- Front frame of a robot's head; holds a tablet unit against soft cushions behind it.
- Datum: middle of the head's back; x right, y up, z toward the viewer, mm.
- Rear shell: ends at z 12 with an outline of 162 x 260, corners 10, wall 2.
- Four 2.2 mm tapping screws come from behind at x ±55, y ±124.8. They leave the rear shell's bosses at z 9.5 and reach z 17.
- Tablet: 0.52 kg, 149 x 242, from z 10.9 to 18.4. Its glass, 142.2 x 236.2 and centred at y 1.5, stands 1.4 higher. All the glass must show and be reachable by a finger.
- The cushions don't locate the tablet sideways.
- When the robot is folded, the tablet hangs face down in this part and is jolted in transport.
- Seen and touched daily; one per robot, 2,000 a year.

The tablet must lie centred, flush and trapped, with no fixing of its own. A moulded frame does all three, in PC-ABS for knocks at the head's corners.

The side walls are 2 mm and run from the seam at z 12 to the front at z 20. The front face is 1.6 mm thick, so the glass lies 0.2 mm below it. The 143 x 237 mm window leaves 0.4 mm round the glass. The face overlaps the tablet's body by 3 mm at the sides and 4 mm below, but only 1 mm on top, where the glass sits high.

Twelve ribs, 0.9 mm thick at the face, end 0.2 mm from the tablet and centre it. They reach 1 mm past the seam into the rear shell, and so align the two outlines as well.

Four 4.5 mm bosses go down to z 9.5 to meet the rear shell's, which gives each screw 7.5 mm of grip. No screw shows in front. The mould parts on the seam and forms the window without slides.

Above some 60% of the face's thickness, what stands on it leaves sink marks on a front that is seen daily. Ribs of 1.3 mm would have 81%; at 0.9 mm they have 56%. The bosses' walls, 1.5 mm at the foot, are nearly as thick as the face, and the screws need them. So a groove 0.5 mm deep and 0.6 mm wide runs in the back of the face round each boss, and the boss's bore goes as deep. The largest ball that fits into the plastic at the foot is then 1.6 mm across, like the face; with a bore that stopped 0.3 mm short of the face it would be 2.0 mm.

Draft would draw ribs that only touch the side walls off them below z 13.6, by 0.07 mm at the seam, a slit too thin for mould steel. The ribs therefore run into the wall, by 0.7 mm at the face and still by 0.4 mm at the seam. Past the seam their outer ends stand 0.1 mm clear of the rear shell's wall, and slope in by 0.3 mm to the tip, as that wall leans in too.

The model, in FreeCAD:

```python
"""Head rim."""

import math
import FreeCAD as App
import Part
from FreeCAD import Vector

PIN_DRAFT = 0.6  # degrees, on ribs, bosses and bores
GAP = 0.2  # between the ribs and the tablet
HEAD_W = 162
HEAD_H = 260
HEAD_R = 10
WINDOW = (143, 237)
WINDOW_Y = 1.5
HEAD_T = 20
HEAD_WALL = 2
HEAD_SEAM = 12
BEZEL_T = 1.6
RIB_T = 0.9  # at the face; above some 60% of BEZEL_T a rib leaves a sink mark in front
RELIEF = 0.5  # so deep the grooves round the bosses, and the bosses' bores, go into the face
SCREEN = (149, 242, 7.5)  # 10.1 inch screen unit
HEAD_SCREWS = [(x, y) for x in (-55, 55) for y in (-124.8, 124.8)]
SIDES = (-1, 1)


def tan(degrees):
    return math.tan(math.radians(degrees))


def outline(w, h, z, r=0, at=(0, 0)):
    """A rectangular wire at height z, with corners of radius r."""
    x, y = w / 2 - r, h / 2 - r
    corners = [Vector(at[0] + a * x, at[1] + b * y, z) for a, b in ((1, -1), (1, 1), (-1, 1), (-1, -1))]
    if not r:
        return Part.makePolygon(corners + corners[:1])
    arcs = [Part.makeCircle(r, c, Vector(0, 0, 1), start, start + 90) for c, start in zip(corners, (270, 0, 90, 180))]
    edges = []
    for arc, after in zip(arcs, arcs[1:] + arcs[:1]):
        edges += [arc, Part.makeLine(arc.Vertexes[-1].Point, after.Vertexes[0].Point)]
    return Part.Wire(edges)


def drafted(w, h, at, z, high, draft):
    """A block with draft: it narrows as it leaves height z, to either side."""
    by = abs(high) * tan(draft)
    return Part.makeLoft([outline(w, h, z, at=at), outline(w - 2 * by, h - 2 * by, z + high, at=at)], True, True)


def posts(d, z, high, draft=PIN_DRAFT):
    """Bosses or cored holes of diameter d at the screws, which narrow toward their far end, or widen if the draft is negative."""
    return [Part.makeCone(d / 2, d / 2 - high * tan(draft), high, Vector(x, y, z)) for x, y in HEAD_SCREWS]


HEAD_JOINT = 9.5  # where the rim's bosses meet the back's


def head_outline(by, z):
    return outline(HEAD_W - 2 * by, HEAD_H - 2 * by, z, HEAD_R - 0.4 * by if z < HEAD_SEAM else HEAD_R - by)


under = HEAD_T - BEZEL_T
rim = Part.makeLoft([head_outline(0, HEAD_SEAM), head_outline(0.2, HEAD_T)], True)
rim = rim.makeFillet(1.5, [e for e in rim.Edges if e.CenterOfMass.z > HEAD_T - 0.001])
rim = rim.cut(Part.makeLoft([head_outline(HEAD_WALL, HEAD_SEAM), head_outline(HEAD_WALL + 0.2, under)], True))
rim = rim.cut(Part.Face(outline(*WINDOW, under, 3, (0, WINDOW_Y))).extrude(Vector(0, 0, BEZEL_T)))

ribs = []
for s in SIDES:  # ribs centre the screen, and the rim on the back
    reach = (HEAD_W - SCREEN[0]) / 2 - HEAD_WALL + 0.5  # into the wall, so that draft opens no slit
    for y in (-90, -30, 30, 90):
        ribs.append(drafted(reach - GAP, RIB_T, (s * (SCREEN[0] + reach + GAP) / 2, y), under, HEAD_SEAM - 1 - under, PIN_DRAFT))
    reach = (HEAD_H - SCREEN[1]) / 2 - HEAD_WALL + 0.5
    for x in (-30, 30):
        ribs.append(drafted(RIB_T, reach - GAP, (x, s * (SCREEN[1] + reach + GAP) / 2), under, HEAD_SEAM - 1 - under, PIN_DRAFT))
rim = rim.fuse(ribs)

# past the seam the ribs stand clear of the back's wall, which leans in
clearance = Part.Face(head_outline(1, HEAD_SEAM)).extrude(Vector(0, 0, -2))
clearance = clearance.cut(Part.makeLoft([head_outline(HEAD_WALL + 0.1, HEAD_SEAM), head_outline(HEAD_WALL + 0.7, HEAD_SEAM - 2)], True))
rim = rim.cut(clearance).removeSplitter()

rim = rim.cut(posts(5.9, under, RELIEF))  # leaves a groove 0.6 wide round the boss
rim = rim.fuse(posts(4.5, HEAD_JOINT, under + RELIEF - HEAD_JOINT, -PIN_DRAFT))
rim = rim.cut(posts(1.8, HEAD_JOINT, under + RELIEF - HEAD_JOINT))

result = rim.removeSplitter()
Part.show(result)
```
